This is the lower outer shell of a delivery robot's base, lowered over the finished chassis. Datum: base centre on the floor, x rearward, millimetres.

- Chassis plate: 549 × 515, top at z 36.35, M4 threads (±88, ±228).
- Passing up through the shell: columns out to y ±237 at x ±52, and out to x ±107 at y 0; dampers, x 17 to 49, y ±94 to ±135; 8 mm rods at (62, ±139); tyres at y ±190, 173 high, rising 10 more.
- Changed from above, through the shell: battery, 176 × 140 at (0, 0), its handles up to z 164, and the clamp over it, 120 × 185; power board, 86 × 156 at (155, 0).
- Upper cover: meets it at z 156, where it measures 526 × 497.
- Lidar: 48 mm turret at (−228, 0), scanning at z 142, at least 220° of view.
- Lidar slot's roof, screwed on at z 156: (−170, 0), (−136, ±140).
- Light strip, likewise: (236, ±80).
- Rear controls: recess 96 × 52, centre z 104.
- Drains: spouts above (108, ±142); 18.5 mm holes in the plate below.

Ground clearance at least 20; plan within 620 × 600. Kicks, mop water, detergent. 3,000 a year.

A closed ring with wells, pipes and a slot calls for injection moulding; PC-ABS takes kicks. The wall is 2.5 mm.

The shell measures 558 × 524 mm at the foot, 25 mm above the floor, and narrows upward by about 6°, so it leaves the mould easily. A ledge at 156 mm stiffens the top and takes the roof's and light strip's screws. Its large opening reaches y ±239 so that the columns, dampers, rods and moving tyres pass. From x −120 to 212 it is 220 mm wide, and there the clamp, battery and power board come out.

The nose has a slot from 128 to 156 mm. Its back wall slants rearward at both sides to widen the lidar's view, and a 52 mm hole in its floor admits the turret. The rear opening needs a slide in the mould.

Four wells reach down to the plate, so the screws go in from above. They lie 489 mm apart on the diagonal, where 0.2% of shrinkage scatter is 1 mm; hence 5.2 mm holes for M4. Two more wells stay open at the bottom and carry drain water through the plate.

The part in build123d (millimetres):

```python
"""Skirt."""

import math
from build123d import *

SIDES = (-1, 1)  # left, right
CORNERS = ((-1, -1), (-1, 1), (1, -1), (1, 1))
WALL = 2.5
DRAFT, EDGE_R = math.tan(math.radians(1)), 4
SKIRT = ((25, 279, 262), (156, 265, 249))
FLOOR_GAP = SKIRT[0][0]
WAIST = SKIRT[1][0]
END_R, CORNER_Y = 900, 150
SLOT_Z, SLOT_BACK, SLOT_END = 128, -188, -112  # lidar slot: its floor, its back wall in the middle and at the sides
SLOT_R = 12
HEM_R = 2
PANEL_Z, PANEL_SIZE, PANEL_X = 104, (96, 52), 250  # rear recess
MARK_Y, MARK_SIZE = 105, 35  # a shallow square field beside it
HATCH_Y = 110  # the opening in the skirt's ledge
DRAINS = [(108, 142 * s) for s in SIDES]  # the pipes from under the spouts down through the bottom plate
PLATE_Z = 30
PLATE_T = 6.35
PLATE_TOP = PLATE_Z + PLATE_T
SKIRT_SCREWS = [(88 * i, 228 * j) for i, j in CORNERS]
ROOF_SCREWS = [(-170, 0), (-136, -140), (-136, 140)]
LIGHT_X = 236
LIDAR_X = -228
LIGHT_HOLES = [(0, 80 * s) for s in SIDES]
SHRINK_CLEAR = {4: 5.2, 5: 6}  # by screw size: holes far apart leave room for the moulding's shrinkage
UP, DOWN = (0, 0, 1), (0, 0, -1)


def outline(corners):
    """A flat face within corners (x, y) or (x, y, radius)."""
    points, turns, edges = [Vector(*c[:2]) for c in corners], [], []
    for k, (corner, p) in enumerate(zip(corners, points)):
        if len(corner) < 3 or corner[2] <= 0:
            turns.append((p, p))
            continue
        back, on = (points[k - 1] - p).normalized(), (points[(k + 1) % len(points)] - p).normalized()
        half = math.radians(back.get_angle(on)) / 2
        reach = corner[2] / math.tan(half)
        turns.append((p + back * reach, p + (back + on).normalized() * corner[2] * (1 / math.sin(half) - 1), p + on * reach))
    for turn, following in zip(turns, turns[1:] + turns[:1]):
        if len(turn) == 3:
            edges.append(Edge.make_three_point_arc(*turn))
        if (following[0] - turn[-1]).length > 1e-6:
            edges.append(Edge.make_line(turn[-1], following[0]))
    face = Face(Wire(edges))
    return face if face.normal_at().Z > 0 else -face


def oblong(width, height, radius=0, at=(0, 0)):
    """Corners of a rounded rectangle."""
    return [(at[0] + i * width / 2, at[1] + j * height / 2, radius) for i, j in ((1, -1), (1, 1), (-1, 1), (-1, -1))]


def prism(plane, corners, start, end):
    return Solid.extrude(plane.offset(start) * outline(corners), plane.z_dir * (end - start))


def blend(plane, *levels):
    """A ruled solid through (offset, corners) on parallel planes."""
    return Solid.make_loft([(plane.offset(at) * outline(corners)).outer_wire() for at, corners in levels], True)


def peg(at, along, length, d, end_d=None):
    """A cylinder, or a cone that ends at end_d."""
    plane = Plane(at, z_dir=along)
    return Solid.make_cone(d / 2, end_d / 2, length, plane) if end_d else Solid.make_cylinder(d / 2, length, plane)


def cut(*tools):
    add(list(tools), mode=Mode.SUBTRACT)


def bores(points, d, start=-5, end=300):
    """Upright holes at (x, y)."""
    return [peg((x, y, start), UP, end - start, d) for x, y in points]


def boss(tip, toward_root, length, screw):
    return peg(tip, toward_root, length, 2.2 * screw, 2.2 * screw + 1.2 * DRAFT * length)


def pilot(tip, toward_root, length, screw):
    """The cored hole for a thread-forming screw."""
    return peg(tip, toward_root, length, 0.8 * screw, 0.8 * screw - 1.1 * DRAFT * length)


def flared(plane, size, start, end, slope=DRAFT):
    """A rounded rectangle (width, height, radius, centre) that widens from start to end."""
    grow = slope * abs(end - start)
    return blend(plane, (start, oblong(*size)), (end, oblong(size[0] + 2 * grow, size[1] + 2 * grow, size[2] + grow if size[2] else 0, *size[3:])))


def plan(rows, z, inset=0):
    """The base's outline at height z, as a wire: straight sides, round corners, bulging ends."""
    (z0, *low), (z1, *high) = rows
    x, y = (a + (b - a) * (z - z0) / (z1 - z0) - inset for a, b in zip(low, high))
    r = y - CORNER_Y
    angle = math.asin(CORNER_Y / (END_R - r))
    centre = x - END_R + (END_R - r) * math.cos(angle)
    a, b, c = ((centre + r * math.cos(t), CORNER_Y + r * math.sin(t)) for t in (angle, angle / 2 + math.pi / 4, math.pi / 2))
    edges = []
    for s in SIDES:
        at = lambda p, i, j: Vector(s * i * p[0], s * j * p[1], z)
        edges += [Edge.make_three_point_arc(at(c, 1, -1), at(b, 1, -1), at(a, 1, -1)), Edge.make_three_point_arc(at(a, 1, -1), at((x, 0), 1, 1), at(a, 1, 1)),
                  Edge.make_three_point_arc(at(a, 1, 1), at(b, 1, 1), at(c, 1, 1)), Edge.make_line(at(c, 1, 1), at(c, -1, 1))]
    return Wire(edges)


def base_body(rows, z0, z1, inset=0, top_inset=None):
    return Solid.make_loft([plan(rows, z0, inset), plan(rows, z1, inset if top_inset is None else top_inset)], True)


def skirt_body(depth=0):
    """The lower base with the lidar slot; under the skin it runs out at the bottom."""
    wedge = lambda back: [(-300, -300), (SLOT_END + 18 + back, -300), (SLOT_BACK + back, -40, 60), (SLOT_BACK + back, 40, 60), (SLOT_END + 18 + back, 300), (-300, 300)]
    with BuildPart() as slot:
        add(blend(Plane.XY, (SLOT_Z - depth, wedge(depth)), (WAIST + 1, wedge(depth + 1.5))))
        fillet([e for e in slot.edges().group_by(Axis.Z)[0] if abs(e.center().Y) < 299 and e.center().X > -299], SLOT_R + depth)
    with BuildPart() as body:
        add(base_body(SKIRT, FLOOR_GAP - depth, WAIST - depth, depth))
        if not depth:
            fillet(body.edges().group_by(Axis.Z)[0], HEM_R)
        cut(slot.part)
        mouth = [e for e in body.edges() if slot.part.shell().distance_to(e @ 0.5) < 0.01 and plan(SKIRT, (e @ 0.5).Z, depth).distance_to(e @ 0.5) < 0.1]
        fillet(mouth, EDGE_R - depth)
    return body.part


def skirt_wells(depth):
    """The four wells that reach from the skirt's ledge down to the bottom plate, and the two downpipes that pass through it."""
    feet = [*((*p, PLATE_TOP) for p in SKIRT_SCREWS), *((*p, PLATE_Z - 3 - WALL + depth) for p in DRAINS)]
    return [peg((x, y, z + WALL - depth), UP, WAIST - z - 0.4 * depth, 12 + 2 * depth, 16.6 + 2 * depth) for x, y, z in feet]


def skirt_hatch(top):
    half = [(-120, -HATCH_Y, 12), (-72, -HATCH_Y, 8), (-72, -239, 8), (72, -239, 8), (72, -200, 8), (84, -170, 8), (84, -HATCH_Y, 8), (212, -HATCH_Y, 12)]
    return prism(Plane.XY, half + [(x, -y, r) for x, y, r in half[::-1]], WAIST - 4, top)


ledge_screws = [*ROOF_SCREWS, *((LIGHT_X, y) for _, y in LIGHT_HOLES)]
with BuildPart() as room:
    add(skirt_body(WALL))
    cut(*skirt_wells(WALL), *(boss((x, y, WAIST - 8), UP, 7, 2.9) for x, y in ledge_screws))
with BuildPart() as mark:
    add(flared(Plane.YZ, (MARK_SIZE, MARK_SIZE, 4, (MARK_Y, PANEL_Z)), 250, 280))
    cut(base_body(SKIRT, FLOOR_GAP, WAIST, 0.5))
with BuildPart() as skirt:
    add(skirt_body())
    cut(room.part, *skirt_wells(0))
    cut(skirt_hatch(WAIST + 1))
    cut(*bores(SKIRT_SCREWS, SHRINK_CLEAR[4], end=PLATE_TOP + 5), *bores([(LIDAR_X, 0)], 52), *(pilot((x, y, WAIST), DOWN, 8.5, 2.9) for x, y in ledge_screws))
    cut(flared(Plane.YZ, (*PANEL_SIZE, 10, (0, PANEL_Z)), PANEL_X + 10, 280), mark.part)

result = skirt.part
```
